Background: the right foot of a walking toy is split down its middle. This half faces the other leg. Dimensions in mm: ahead of or behind the ankle, above the floor, inward from the seam. Quantity 100,000 a year.
- Ankle: 6.3 hole in the leg, height 26, 25 to 28 inward; the foot rocks ±10°.
- A link, 3.2 thick with a 4.7 eye, lies 0.8 to 4 inward. It must pivot on this half at 10 behind, height 26, and leaves through the foot's top with two thin wires.
- Motor: lies across the foot, its end 18.5 inward, at 4 ahead, height 17.1. That end has a boss 10 across and 2.3 long.
- Axle: 2 across, 25 behind, height 12, ending 9 inward. Its wheel is 24.5 across and reaches 2.9 inward.
- Toe wheel: 12 by 8, centred on the seam; pin 2 by 16, 28 ahead, height 6.
- Outer half: 4.6 bosses, 1 past the seam, at 40.6 ahead, height 6.6, and 22.5 behind, height 28.1.

The link's pivot, the motor, the axle and the toe wheel's pin all lie square to the seam. Each therefore gets a post or socket that points at the seam, and one core forms the lot. The part is injection moulded in ABS.

The link turns on a 4.6 mm post with a wider 6.4 mm root behind it. A screw in the post's end keeps the link on; it needs a 7 mm washer head, as a plain 4.4 mm head would pass through the link's eye. A rib from the root up to the foot's roof steadies the post.

A 10.25 mm socket takes the motor's rear boss, so the motor is held at its far end and doesn't hang from the gearbox. The axle's end runs in a hole that narrows from 2.35 mm near its mouth to 2.19 mm at the axle's tip, loose enough not to fight the gearbox's own bearings. The toe pin sits in a blind hole.

The ankle's stub is 6 mm across and cored out. Windows in the sole clear both wheels, and one in the roof, 21.5 mm long, lets the link and wires swing. Counterbored tubes take the outer half's bosses and the screws.

The part in FreeCAD (millimetres):

```python
"""Right foot inner. X runs back from the ankle, Y up from the floor and Z inward from the seam."""

import math
import FreeCAD as App
import Part
from FreeCAD import Vector


def polar(at, radius, degrees):
    return at[0] + radius * math.cos(math.radians(degrees)), at[1] + radius * math.sin(math.radians(degrees))


def rect(x0, x1, y0, y1):
    return [(x0, y0), (x1, y0), (x1, y1), (x0, y1)]


WALL = 1.6
RIB = 1.2
DRAFT = 0.6  # degrees, on bosses and ribs
SKIN_DRAFT = 2  # degrees, where a skin leaves its parting line
SHUT_OFF = 4  # degrees, where a mould's halves shut on each other across a window
CORNER = WALL / 2
BEVEL = 0.6  # half the width of a raised panel's sloping edge
PLAY = 0.15  # a side, in moulded running fits
SCREW = 2.3
PILOT, CLEAR, WELL = 1.85, 2.6, 4.9  # the screws' pilot hole, clearance hole and counterbore
BOSS, TUBE = 4.6, 7.3  # outside of a screw boss, and of the tube round a counterbore
SPIGOT = 1  # a boss enters its tube by this, and so locates the halves
PIN_FREE = 2.15
MODULE = 0.5
PINION_TEETH, WHEEL_TEETH, AXLE_TEETH = 8, 32, 30
STAGE, AXLE_STAGE = (MODULE * (PINION_TEETH + teeth) / 2 for teeth in (WHEEL_TEETH, AXLE_TEETH))
MOTOR_L = 25
MOTOR_REAR_BOSS = 10
ANKLE_Y = 26
LINK_OFFSET = 10
ANKLE_STUB, ANKLE_SEAT = 6, 25
LINK_Z = 0.8
LINK_T = 3.2
FOOT = [(-45.5, 6, 0.62), (-44, 14, 0.58), (-38.5, 21.5, 0.56), (-30, 25.5, 0.56), (-23, 28.8, 0.6), (-14, 36, 0.7), (0, 39.5, 0.8), (14, 38.3, 0.78), (27, 32, 0.8),
        (37.5, 23, 0.92), (42, 10, 0.94), (39.5, -3, 0.92), (20, -11, 0.85), (-25, -11, 0.75), (-42.5, -2.5, 0.68)]
FOOT_CENTRE, FOOT_HALF_W = (-2, 8), 24.9
SOLE = 2
WELT = [(-60, 7), (-60, 5.2), (-43.4, 5.2), (-42, -5), (-24, -5), (-18.5, 5), (18.5, 5), (24, -5), (60, -5), (60, 7)]  # notched under the toe and along the sides
TOE_CAP = [(-50, 5), (-50, 30), (-31.5, 30), (-28.5, 21, 3), (-26, 16.5, 1), (-18, 14.5, 1), (-15, 5)]
FOOT_SCREWS = [(-40.6, 6.6), (22.5, 28.1)]
AXLE = (25, 12)
WHEEL_W = 9
HEEL_SKID = [(35.2, 2.8), (36.6, 0.7, 1), (40, 0.7, 1), (41, 2.8)]  # catches the robot when it rocks back
TOE_WHEEL = (-28, 6)
TOE_WHEEL_W = 8
TOE_PIN_L = 16
TRAIN_SLOPE, GEARBOX_Z = 10, 6.5
FOOT_MOTOR = (AXLE_STAGE + 2 * STAGE, 0)


def tan(degrees):
    return math.tan(math.radians(degrees))


def around(points):
    """Each point of a closed outline with its two neighbours."""
    return zip(points[-1:] + points[:-1], points, points[1:] + points[:1])


def outward(points):
    """Gives the outward normal to a direction along the outline."""
    turn = math.copysign(1, sum(b[0] * c[1] - b[1] * c[0] for _, b, c in around(points)))
    return lambda way: Vector(way.y * turn, -way.x * turn, 0)


def outline_edges(points, z=0.0, grow=0.0):
    """The lines and arcs of an outline at height z, moved outward by grow."""
    normal, ends, edges = outward(points), [], []
    for (a, b, c), point in zip(around([Vector(p[0], p[1], z) for p in points]), points):
        u, v = (b - a).normalize(), (c - b).normalize()
        mitre = (normal(u) + normal(v)) * (1 / (1 + u.dot(v)))
        corner, convex = b + mitre * grow, math.copysign(1, normal(v).dot(u))
        radius = max(point[2] + grow * convex, 0.1) if len(point) > 2 else 0
        run = radius * math.tan(u.getAngle(v) / 2)
        ends.append((corner - u * run, corner - (mitre - Vector(mitre).normalize()) * (radius * convex), corner + v * run))
    for _, here, following in around(ends):
        if (here[2] - here[0]).Length > 1e-6:
            edges.append(Part.Arc(*here).toShape())
        edges.append(Part.LineSegment(here[2], following[0]).toShape())
    return edges


def outline(points, z=0.0, grow=0.0):
    return Part.Wire(outline_edges(points, z, grow))


def slab(points, z0, z1, draft):
    """An outline drawn from z0 to z1; it widens on the way by the draft angle."""
    return Part.makeLoft([outline(points, z0), outline(points, z1, abs(z1 - z0) * tan(draft))], True, True)


def rod(at, d, z0, z1, draft=0.0):
    """A pin or hole of diameter d at z0; it widens toward z1 by the draft angle."""
    base, way, length = Vector(at[0], at[1], z0), Vector(0, 0, math.copysign(1, z1 - z0)), abs(z1 - z0)
    if draft:
        return Part.makeCone(d / 2, d / 2 + length * tan(draft), length, base, way)
    return Part.makeCylinder(d / 2, length, base, way)


def turned(profile):
    """A profile (radius, z) turned about Z."""
    upright = outline(profile).rotated(Vector(0, 0, 0), Vector(1, 0, 0), 90)
    return Part.Face(upright).revolve(Vector(0, 0, 0), Vector(0, 0, 1), 360)


def sewn(faces):
    """The solid inside a closed set of faces."""
    skin = Part.makeCompound(faces)
    skin.sewShape()
    return Part.Solid(skin.Shells[0])


def patch(net):
    """A cubic patch from a net of 4 x 4 points."""
    surface = Part.BezierSurface()
    surface.increase(3, 3)
    for i, line in enumerate(net, 1):
        for j, point in enumerate(line, 1):
            surface.setPole(i, j, point)
    return surface.toShape()


def span(points):
    curve = Part.BezierCurve()
    curve.setPoles(points)
    return curve.toShape()


def dome(points, centre, height, flat=0.1, grow=0.0):
    """A smooth skin that rises from a curve through the points to a crown over centre.

    The third number at a point: 0.55 gives an ellipse in section, 0.9 a rounded box.
    flat: the share of the outline that stays flat on top.
    """
    spots, middle, normal = [Vector(p[0], p[1], 0) for p in points], Vector(centre[0], centre[1], 0), outward(points)
    ways = [((b - a).normalize() * (c - b).Length + (c - b).normalize() * (b - a).Length).normalize() for a, b, c in around(spots)]
    knots = [(s + normal(way) * grow, way, p[2]) for s, way, p in zip(spots, ways, points)]
    top = Vector(0, 0, height + grow)
    lean = tan(SKIN_DRAFT) * height / min((s - middle).Length for s in spots)

    def meridian(spot, k):
        return [middle + (spot - middle) * f + top * h for f, h in ((1, 0), (1 - lean * k, k), (flat + (1 - flat) * k, 1), (flat, 1))]

    nets = []
    for _, (a, u, j), (b, v, k) in around(knots):
        third = (b - a).Length / 3
        nets.append([meridian(a, j), meridian(a + u * third, j), meridian(b - v * third, k), meridian(b, k)])
    rims = [Part.Face(Part.Wire([span([line[i] for line in net]) for net in nets])) for i in (0, 3)]
    return sewn([patch(net) for net in nets] + rims)


def height_of(skin, x, y):
    inside = Part.makeLine(Vector(x, y, -1), Vector(x, y, 100)).common(skin)
    return max((vertex.Z for vertex in inside.Vertexes), default=0)


def bevelled(points, skin, rise, bevel=BEVEL, flank=0.6):
    """A block over an outline. Its sides slope from the skin to rise above it, down to a share (flank) of its height."""
    crown = max(corner.Z for corner in skin.Vertexes)

    def level(p):
        return max(height_of(skin, p.x, p.y), flank * crown)

    def ring(grow, height):
        edges = []
        for edge in outline_edges(points, 0, grow):
            line = edge.discretize(3 + int(edge.Length / 3))
            curve = Part.BSplineCurve()
            curve.interpolate(Points=[Vector(p.x, p.y, height(p)) for p in line], Parameters=[float(k) for k in range(len(line))])
            edges.append(curve.toShape())
        return edges

    draft = 0.3
    rings = [ring(bevel + draft, lambda p: -2), ring(bevel, lambda p: level(p) - 0.4),
             ring(-bevel, lambda p: level(p) + rise + 0.4), ring(-bevel - draft, lambda p: crown + 5)]
    sides = [face for low, high in zip(rings, rings[1:]) for a, b in zip(low, high) for face in Part.makeRuledSurface(a, b).Faces]
    return sewn(sides + [Part.Face(Part.Wire(rings[0])), Part.Face(Part.Wire(rings[-1]))])


def within(skin, features):
    """Bosses and ribs, cut off where they leave the skin."""
    return features[0].fuse(features[1:]).common(skin)


def rounded(room, radius):
    """A hollow with the edges of its floor rounded, all but those on the parting face."""
    floor = min(room.Faces, key=lambda face: face.CenterOfMass.y)
    return room.makeFillet(radius, [edge for edge in floor.Edges if edge.BoundBox.ZMax > 0.01])


def boss(at, tip, root=50):
    return rod(at, BOSS, tip, root, DRAFT)


def pilot(at, tip, depth):
    """A boss's pilot hole with its lead-in."""
    hole = turned([(0, -1), (SCREW / 2, -1), (SCREW / 2, 0), (PILOT / 2, 0.3), (PILOT / 2 - depth * tan(DRAFT), depth), (0, depth)])
    return hole.translated(Vector(at[0], at[1], tip))


def tube(at, meets, root=50):
    """The tube round a counterbore; the other half's boss meets it at the height given."""
    # the seam of the cone faces the toe, where the corner block covers it
    return rod(at, TUBE, meets - SPIGOT, root, DRAFT).rotated(Vector(at[0], at[1], 0), Vector(0, 0, 1), 180)


def counterbore(at, meets, root=50):
    """What is cut from a tube: the boss's socket, the screw's hole and the room for its head."""
    head = rod(at, WELL, meets + WALL, root, DRAFT)
    return [head, rod(at, CLEAR, meets - 1, meets + WALL + 1), rod(at, BOSS + PLAY, meets, meets - SPIGOT - 0.1, 4)]


def counterbores(spots, meets):
    return [cut for at in spots for cut in counterbore(at, meets)]


def bore(at, d, z0, z1, draft=0.0, lead=0.15):
    """A hole with a lead-in at z0; it narrows toward z1 by the draft angle."""
    hole = turned([(0, z0 - 1), (d / 2 + lead, z0 - 1), (d / 2 + lead, z0), (d / 2, z0 + 2 * lead), (d / 2 - (z1 - z0) * tan(draft), z1), (0, z1)])
    return hole.translated(Vector(at[0], at[1], 0))


def foot_skin(grow=0.0):
    return dome(FOOT, FOOT_CENTRE, FOOT_HALF_W, 0.15, grow)


def ground(inset=0.0):
    return slab(rect(-60, 60, -30, SOLE + inset), -1, 35, DRAFT)


def foot_room(inset=WALL):
    return foot_skin(-inset).cut(ground(inset * 0.9)).Solids[0]


def along_train(at):
    """Where a point on the gearbox's centre line lies in the foot."""
    return polar(AXLE, at[0], 180 - TRAIN_SLOPE)


def foot_windows():
    """The openings for both wheels, and for the link and the wires."""
    windows = [(rect(AXLE[0] - 10.6, AXLE[0] + 9.1, SOLE - 0.5, 6), WHEEL_W - GEARBOX_Z + 1.7),
               (rect(TOE_WHEEL[0] - 6.2, TOE_WHEEL[0] + 6.2, SOLE - 0.5, 6), TOE_WHEEL_W / 2 + 0.5),
               (rect(-6, 15.5, 33, 45), 8.5)]
    return [slab(points, top, -1, SHUT_OFF) for points, top in windows]


def foot_half():
    ankle = (0, ANKLE_Y)
    skin = foot_skin()
    toe_cap = foot_skin(0.4).common(bevelled(TOE_CAP, skin, 0.4))
    welt = foot_skin(0.9).common(slab(WELT, -1, 35, -DRAFT))
    stub = turned([(0, 20), (4.6, 20), (4.5, ANKLE_SEAT - 0.2), (ANKLE_STUB / 2, ANKLE_SEAT - 0.2), (ANKLE_STUB / 2, 27.7, 0.4), (0, 27.7)])
    half = skin.fuse(toe_cap).fuse(welt).fuse(stub.translated(Vector(0, ANKLE_Y, 0)))
    half = half.cut([ground(), rounded(foot_room(), CORNER), rod(ankle, 3, 26.3, 19, DRAFT)] + foot_windows())
    return half.fuse(slab(HEEL_SKID, 0, 5, -1)).removeSplitter()


def toe_bearing():
    x, y = TOE_WHEEL
    return slab([(x - BOSS / 2, y + BOSS / 2, 2.2), (x - BOSS / 2, SOLE), (x + BOSS / 2, SOLE), (x + BOSS / 2, y + BOSS / 2, 2.2)], TOE_WHEEL_W / 2 + 0.5, 30, 1)


def toe_corner(z):
    """Joins the toe's boss or tube to the front wall and the sole."""
    x, y = FOOT_SCREWS[0]
    return slab(rect(x - 8, x + 1.4, SOLE, y + 1.4), z, 30, DRAFT)


def toe_pin_hole():
    return bore(TOE_WHEEL, PIN_FREE + 0.1, TOE_WHEEL_W / 2 + 0.5, TOE_PIN_L / 2 + 0.3, 1)


def make_right_foot_inner():
    motor, motor_end, post = along_train(FOOT_MOTOR), MOTOR_L - GEARBOX_Z + 0.05, (LINK_OFFSET, ANKLE_Y)
    wheel_side = WHEEL_W - GEARBOX_Z + 0.6
    inside = [toe_bearing(), toe_corner(0), boss(AXLE, wheel_side), rod(motor, MOTOR_REAR_BOSS + 2.8, motor_end, 30, DRAFT), rod(post, 6.4, LINK_Z + LINK_T + PLAY, 30, DRAFT),
              slab(rect(LINK_OFFSET - RIB / 2, LINK_OFFSET + RIB / 2, ANKLE_Y, 45), 10, 30, DRAFT)]
    half = foot_half().fuse(within(foot_room(WALL / 2), inside + [tube(at, SPIGOT) for at in FOOT_SCREWS]))
    half = half.fuse(rod(post, BOSS, LINK_Z - PLAY, LINK_Z + LINK_T + 1)).removeSplitter()
    half = half.cut([toe_pin_hole(), bore(AXLE, PIN_FREE + 0.2, wheel_side, 18, 0.8), bore(motor, MOTOR_REAR_BOSS + 0.25, motor_end, motor_end + 3.8, DRAFT)])
    half = half.cut([pilot(post, LINK_Z - PLAY, 17)] + counterbores(FOOT_SCREWS, SPIGOT))
    return half.removeSplitter()


result = make_right_foot_inner()
Part.show(result)
```
